Each rotor arm of a six-rotor drone is a tube that must be anchored between the two plates of the body. Take x outward along the tube's axis, with 0 at the plates' edge.

- Tube: 40 mm outside, 37 mm inside, inner end at x = -54. A 3.1 mm hole in its top at x = 19 sets its angle.
- Plates: 3 mm thick, inner faces 27 mm above and below the axis. Each has 4.5 mm holes at x = -28 and -52, y = ±26.5.
- A cover's tabs lie on the upper plate, with 3.4 mm holes at x = -5, y = ±18.
- Leads leave the tube's inner end, so its bore stays open.
- Load: 210 N upward at x = 640.
- On one arm another fitting starts at x = 39.
- The tube must come out for repair.
- 720 a year, used outdoors.

The load's moment has to reach both plates, so the block fills the 54 mm between them. About the screws' middle it is 210 x 0.68 = 143 N m. Over 57 mm between plate centres that is 2.5 kN a plate, or about 630 N for each of four M4 screws.

I mill it from 6061. The body is 58 x 66 mm, and a collar reaches out to x = 28. The tube sits in a 40.1 mm bore and stops on a 4 mm shoulder at the back, which has a 37 mm hole for the leads. Held at the mouth and at the back wall, it has about 80 mm of support.

The collar is slit below and closed by two M3 screws, so the tube can be drawn out. A 4 mm gap frees the clamp lug from the block's face and lets it close. An M3 set screw at x = 19 enters the tube's hole.

Windows from above and from the side leave rails 13 mm wide and 9 mm high where the screws need metal.

CAD program (CadQuery, mm):

```python
"""Root block."""

import cadquery as cq

PITCH = {2.5: 0.45, 3: 0.5, 4: 0.7, 5: 0.8, 6: 1}
CORE = {2.5: 2.05, 3: 2.5, 4: 3.3, 5: 4.2, 6: 5}
CLEAR = {2.5: 2.9, 3: 3.4, 4: 4.5, 5: 5.5, 6: 6.6}
RUN_OUT = 3  # pitches of drilled hole under a blind thread
LEAD_IN = 0.5
BOX_H = 54
BLOCK_W, BLOCK_L, BLOCK_WALL, BLOCK_RAIL = 66, 58, 8, (13, 9)
BLOCK_WINDOW_R, BLOCK_PORT_L = 6, 28
BLOCK_SCREWS = [(x, y) for x in (-28, -52) for y in (26.5, -26.5)]
CANOPY_SCREWS = [(-5, 18), (-5, -18)]
BLOCK_THREAD = 9
ROOT_COLLAR_L, ROOT_GAP, ROOT_PIN_X = 28, 4, 19
ROOT_CLAMP_X = (10, 22)
TUBE_D, TUBE_WALL, TUBE_SEAT = 40, 1.5, 40.1
COLLAR_D = 46
LUG_W, LUG_Z, LUG_SCREW_Z, LUG_FILLET, SLIT = 14, -31, -27, 3.2, 2.5


def seat(point, out):
    """A place on a face, with z pointing out of it."""
    return cq.Workplane(cq.Plane(origin=point, xDir=(1, 0, 0), normal=out))


def bore(body, place, points, d, depth):
    """A hole down from each point of the place."""
    return body.copyWorkplane(place).pushPoints(points).hole(d, depth)


def tapped(body, place, points, d, depth):
    body = bore(body, place, points, d, depth)
    return bore(body, place, points, CORE[d], depth + RUN_OUT * PITCH[d])


def clamp_holes(body, xs, d, width, z):
    """Screw holes across a slit lug: clear on the -y side, tapped on the other."""
    place = seat((0, -width / 2, z), (0, -1, 0))
    points = [(x, 0) for x in xs]
    body = bore(body, place, points, CLEAR[d], width / 2)
    return bore(body, place, points, d, width)


inside = BLOCK_L - 2 * BLOCK_WALL
block = (
    cq.Workplane("XY")
    .box(BLOCK_L, BLOCK_W, BOX_H)
    .edges("|Z")
    .fillet(2)
    .translate((-BLOCK_L / 2, 0, 0))
)
window = (
    cq.Workplane("XY")
    .box(inside, BLOCK_W - 2 * BLOCK_RAIL[0], BOX_H)
    .edges("|Z")
    .fillet(BLOCK_WINDOW_R)
    .translate((-BLOCK_L / 2, 0, 0))
)
port = (
    cq.Workplane("XY")
    .box(BLOCK_PORT_L, BLOCK_W, BOX_H - 2 * BLOCK_RAIL[1])
    .edges("|Y")
    .fillet(BLOCK_WINDOW_R)
    .translate((BLOCK_WALL - BLOCK_L + BLOCK_PORT_L / 2, 0, 0))
)
block = block.cut(window).cut(port)

# a ring's outside with its clamp lug
collar = (
    cq.Workplane("YZ")
    .circle(COLLAR_D / 2)
    .extrude(ROOT_COLLAR_L)
    .center(0, LUG_Z / 2)
    .rect(LUG_W, -LUG_Z)
    .extrude(ROOT_COLLAR_L)
    .edges("|X")
    .filter(lambda e: LUG_Z + 1 < e.Center().z < -1)
    .fillet(LUG_FILLET)
)
gap = (  # frees the lug from the block's face
    cq.Workplane("XY", origin=(ROOT_GAP / 2, 0, -COLLAR_D / 2))
    .rect(ROOT_GAP, BLOCK_W)
    .extrude(LUG_Z)
)
block = block.union(collar).cut(gap)

tube = (
    cq.Workplane("XY")
    .polyline(
        [
            (ROOT_COLLAR_L, 0),
            (ROOT_COLLAR_L, TUBE_SEAT / 2 + LEAD_IN),
            (ROOT_COLLAR_L - LEAD_IN, TUBE_SEAT / 2),
            (BLOCK_WALL / 2 - BLOCK_L, TUBE_SEAT / 2),
            (BLOCK_WALL / 2 - BLOCK_L, TUBE_D / 2 - TUBE_WALL),
            (-BLOCK_L, TUBE_D / 2 - TUBE_WALL),
            (-BLOCK_L, 0),
        ]
    )
    .close()
    .revolve(360, (0, 0, 0), (1, 0, 0))
)
slit = (
    cq.Workplane("XY")
    .center(ROOT_COLLAR_L, 0)
    .slot2D(2 * (ROOT_COLLAR_L - 1), SLIT)
    .extrude(LUG_Z)
)
block = block.cut(tube).cut(slit)

block = clamp_holes(block, ROOT_CLAMP_X, 3, LUG_W, LUG_SCREW_Z)
for s in (1, -1):
    block = tapped(block, seat((0, 0, s * BOX_H / 2), (0, 0, s)), BLOCK_SCREWS, 4, BLOCK_THREAD + 1.5)
block = tapped(block, seat((0, 0, BOX_H / 2), (0, 0, 1)), CANOPY_SCREWS, 3, BLOCK_THREAD)
block = bore(block, seat((0, 0, COLLAR_D / 2), (0, 0, 1)), [(ROOT_PIN_X, 0)], 3, COLLAR_D / 2)

result = block
```
